A camera plate slides on a rail, and photographers want it back in the same place after they take the camera off. This stop, set with a hex key, marks the place.

Use the rail's top as datum. The rail is 11 thick, with a slot 6.5 wide right through it. An M4x16 screw comes up through the slot from a 1.6 mm washer underneath, so its end stands 3.4 above the datum. The plate's straight edge, 5.5 high, bears against the stop. The camera's base hangs over both at 7.

With the rail upright the camera's whole weight, 35 N, can rest on the stop, and it may arrive with a bump. The stop must not twist. We need 600 a year, for outdoor use.

Friction holds it. A hex key puts about 1.5 N m on the M4, which clamps with 1.5/(0.2 x 0.004) = 1,900 N. At a friction of 0.15 one face alone holds 280 N, eight times the camera's weight.

The block is 14 mm across the rail, 10 along it and 5.5 high: as high as the plate's edge, and 1.5 mm under the camera. A tongue 6.3 mm wide goes 4 mm down into the slot with 0.1 mm on each side. Its ends are round and its flanks straight for only 3.7 mm, so by itself it lets the block turn about 3 degrees each way. Hold the block against the plate's edge while tightening the screw, and it sits square. Friction then keeps it so: the camera's weight on one corner turns it with 35 x 0.007 = 0.25 N m, and 280 N at about 5 mm from the screw resists with 1.4 N m.

The tongue also earns its place in the thread. Without it the screw would engage only 3.4 mm; with it, 7.4.

It is milled from 6061-T6 and black anodised. Outline, tongue and thread are cut from below in one set-up, then the top is faced and its edge chamfered by 0.5 mm.

The part in FreeCAD (millimetres):

```python
"""Upper stop."""

import FreeCAD as App
import Part
from FreeCAD import Vector

THREAD_LEAD = 0.2
RAIL_EDGE = 0.5
SLOT = 6.5
UPPER_STOP = (14, 10, 5.5)
UPPER_STOP_RADIUS = 1.5
TONGUE_PLAY = 0.2
UPPER_STOP_TONGUE = 4
UPPER_STOP_TAP = (4, UPPER_STOP[2] + UPPER_STOP_TONGUE + 1.6)  # diameter, depth


def turned(profile):
    points = [Vector(r, 0, z) for r, z in profile]
    face = Part.Face(Part.makePolygon(points + points[:1]))
    return face.revolve(Vector(0, 0, 0), Vector(0, 0, 1), 360)


def slot(length, width, z):
    """A slot along y, centred on the z axis."""
    r, tip = width / 2, length / 2
    c = tip - r
    k = r * 0.5 ** 0.5

    def arc(*points):
        return Part.Arc(*[Vector(x, y, z) for x, y in points]).toShape()

    return Part.Face(Part.Wire([
        Part.makeLine(Vector(r, -c, z), Vector(r, c, z)),
        arc((r, c), (k, c + k), (0, tip)),
        arc((0, tip), (-k, c + k), (-r, c)),
        Part.makeLine(Vector(-r, c, z), Vector(-r, -c, z)),
        arc((-r, -c), (-k, -c - k), (0, -tip)),
        arc((0, -tip), (k, -c - k), (r, -c)),
    ]))


def tapped(thread, z):
    """The tool for a threaded hole that goes up from z."""
    d, depth = thread
    r = d / 2
    return turned([(0, z), (r + THREAD_LEAD, z), (r, z + THREAD_LEAD), (r, z + depth), (0, z + depth)])


def rim(part, z):
    """The outer edges of a part at one height."""
    return [e for e in part.Edges if all(abs(v.Z - z) < 1e-4 for v in e.Vertexes)]


width, length, height = UPPER_STOP
stop = Part.makeBox(width, length, height, Vector(-width / 2, -length / 2, 0))
corners = [e for e in stop.Edges if abs(e.Vertexes[0].Z - e.Vertexes[-1].Z) > 1e-4]
stop = stop.makeFillet(UPPER_STOP_RADIUS, corners)
stop = stop.makeChamfer(RAIL_EDGE, rim(stop, height))

tongue = slot(length, SLOT - TONGUE_PLAY, 0).extrude(Vector(0, 0, -UPPER_STOP_TONGUE))
stop = stop.fuse(tongue).removeSplitter()
stop = stop.cut(tapped(UPPER_STOP_TAP, -UPPER_STOP_TONGUE))

result = stop
Part.show(result)
```
